Design the left of the two uprights that carry the soldering robot's beam. It also has to hide the cables that rise to the head.

Origin at the centre of its foot; x toward the beam, y back, z up. Deck: M8 screws from below at x = 0, y = ±16 and ±37; two 4 mm pins stand 6 mm proud at x = 8, y = ±40. Beam: its end lies against your face x = 12.5, over y = ±45 and z = 436 to 511, with M6 threads at y = ±37, z = 444 and 497, and 4 mm pins, 6 mm proud, at y = ±37, z = 506. A lid lies on top at z = 551, with M5 screws at y = ±37. A bar on the outer face, which carries a 4 kg control box, has M5 threads at y = -26.5, z = 171 and 301. Cables, a bundle 16.5 mm across, come up through the deck at the centre and go into the beam near z = 463; two more enter from outside near z = 290 and lie within the same 16.5 mm. It bears 150 N down and 38 N along x at the beam. It is also the head's end stop: if the head overruns, two rubber buffers on it, 9 mm across, strike your inner face at y = ±6, z = 545, with some 850 N between them (11 kg at 0.5 m/s and the belt's 75 N, stopped in 4 mm). 300 a year; the right upright has the same outline.

Two uprights of one outline, 551 mm long, make 331 m a year, enough for an extrusion die. The profile in 6063-T6 is 25 x 90 mm, with a 17 x 19 mm duct in the middle for the bundle and two smaller voids. The solid metal between and beyond them lies where the M8 threads go.

Along x it is slim: I = 105,000 mm⁴. With both ends held, 38 N moves the beam by Fh³/12EI = 0.04 mm, and only while the head accelerates. The buffers strike the 4 mm wall over the duct, 3.5 mm inside the edges of its 19 mm span. If only the 9 mm behind each buffer bears, 425 N bend it with 1,200 N mm, or some 50 MPa; 6063-T6 yields at 170.

After sawing, both ends are milled to length in one holding. The foot has a reamed hole for the front pin and an open slot for the rear one, which then sets only the direction. M6 heads sink 7 mm into the outer face. A 50 x 17 mm slot lets the cables into the beam, and a 44 x 15 mm slot admits the two from outside. The bar's M5 screws are countersunk flush in the inner face.

The part in CadQuery (millimetres):

```python
"""Left column."""

import cadquery as cq


def grid(us, vs):
    return [(u, v) for u in us for v in vs]


def both(v):
    return (-v, v)


PITCH = {5: 0.8, 8: 1.25}
CLEAR = {5: 5.5, 6: 6.6}
COUNTERBORE = {6: 11}
SINK = {5: 11.2}
DUCT_SLOT = (44, 15)
PIN_SLIP = 4.03
PIN_SLOT_L = 6
PIN_DEEP = 8
FOOT_H = 20
PAN_T = 2
PAN_TOP = FOOT_H + PAN_T
FRAME_H = 60
DECK_T = 12
DECK_Z = PAN_TOP + FRAME_H
DECK_TOP = DECK_Z + DECK_T
COLUMN_W = 25
COLUMN_D = 90
COLUMN_Y = 445
COLUMN_TOP = 645
COLUMN_L = COLUMN_TOP - DECK_TOP
COLUMN_BOLTS = (-37, -16, 16, 37)
LID_SCREW_Y = 37
COLUMN_PIN_IN, COLUMN_PINS_Y = 8, both(40)
COLUMN_NOTCH = COLUMN_D / 2 - COLUMN_PINS_Y[1] + PIN_SLOT_L / 2
BEAM_Z = 530
X_Z = 597
BEAM_LOW = BEAM_Z - X_Z
BEAM_BOLTS, BEAM_PINS = grid(both(37), (BEAM_LOW + 8, -6)), grid(both(37), [3])
DUCT_Z = 562
HEATER_ENTRY_Z = 385
CASE_BAR_Y = 418.5
BAR_BOLTS_Z = (265, 395)

top = cq.Workplane("XY", origin=(0, 0, COLUMN_L))
under = cq.Workplane("YX")  # points are (y, x)
back = cq.Workplane("XZ", origin=(0, COLUMN_D / 2, 0))  # looks into the column
left = cq.Workplane("ZY", origin=(-COLUMN_W / 2, 0, 0))  # points are (z, y)
right = cq.Workplane("YZ", origin=(COLUMN_W / 2, 0, 0))  # points are (y, z)


def seats(body, face, spots, d, depth):
    """Bores that fit something, with a lead-in."""
    return body.copyWorkplane(face).pushPoints(spots).cskHole(d, d + 0.8, 90, depth)


def tapped(body, face, spots, m, depth):
    """Blind threads, drilled three pitches deeper."""
    body = body.copyWorkplane(face).pushPoints(spots).hole(m, depth)
    return body.copyWorkplane(face).pushPoints(spots).hole(m - PITCH[m], depth + 3 * PITCH[m])


COLUMN_VOIDS = [(0, 0, 17, 19, 2), (0, -26.5, 15, 8, 2), (0, 26.5, 15, 8, 2)]

# A length of extrusion; voids are (x, y, width, height, corner radius).
column = cq.Workplane("XY").rect(COLUMN_W, COLUMN_D).extrude(COLUMN_L).edges("|Z").chamfer(1)
for x, y, width, height, radius in COLUMN_VOIDS:
    void = cq.Workplane("XY").center(x, y).rect(width, height).extrude(COLUMN_L).edges("|Z").fillet(radius)
    column = column.cut(void)

column = tapped(column, under, [(y, 0) for y in COLUMN_BOLTS], 8, 21)
column = tapped(column, top, grid([0], both(LID_SCREW_Y)), 5, 13)
column = (
    column.copyWorkplane(left)
    .pushPoints([(z + X_Z - DECK_TOP, y) for y, z in BEAM_BOLTS])
    .cboreHole(CLEAR[6], COUNTERBORE[6], 7)
)
# cable way into the beam
column = column.copyWorkplane(right).pushPoints([(0, DUCT_Z - DECK_TOP - 5)]).slot2D(50, 17, 90).cutBlind(-5)
column = seats(column, right, [(y, z + X_Z - DECK_TOP) for y, z in BEAM_PINS], PIN_SLIP, PIN_DEEP)
column = seats(column, under, [(COLUMN_PINS_Y[0], COLUMN_PIN_IN)], PIN_SLIP, PIN_DEEP)
# the rear pin only sets the column's direction
column = (
    column.copyWorkplane(back)
    .pushPoints([(COLUMN_PIN_IN, 0)])
    .slot2D(2 * PIN_DEEP + PIN_SLIP, PIN_SLIP, 90)
    .cutBlind(COLUMN_NOTCH)
)

column = (
    column.copyWorkplane(right)
    .pushPoints([(CASE_BAR_Y - COLUMN_Y, z - DECK_TOP) for z in BAR_BOLTS_Z])
    .cskHole(CLEAR[5], SINK[5], 90)
)
column = column.copyWorkplane(left).pushPoints([(HEATER_ENTRY_Z - DECK_TOP, 0)]).slot2D(*DUCT_SLOT).cutBlind(-5)

result = column
```
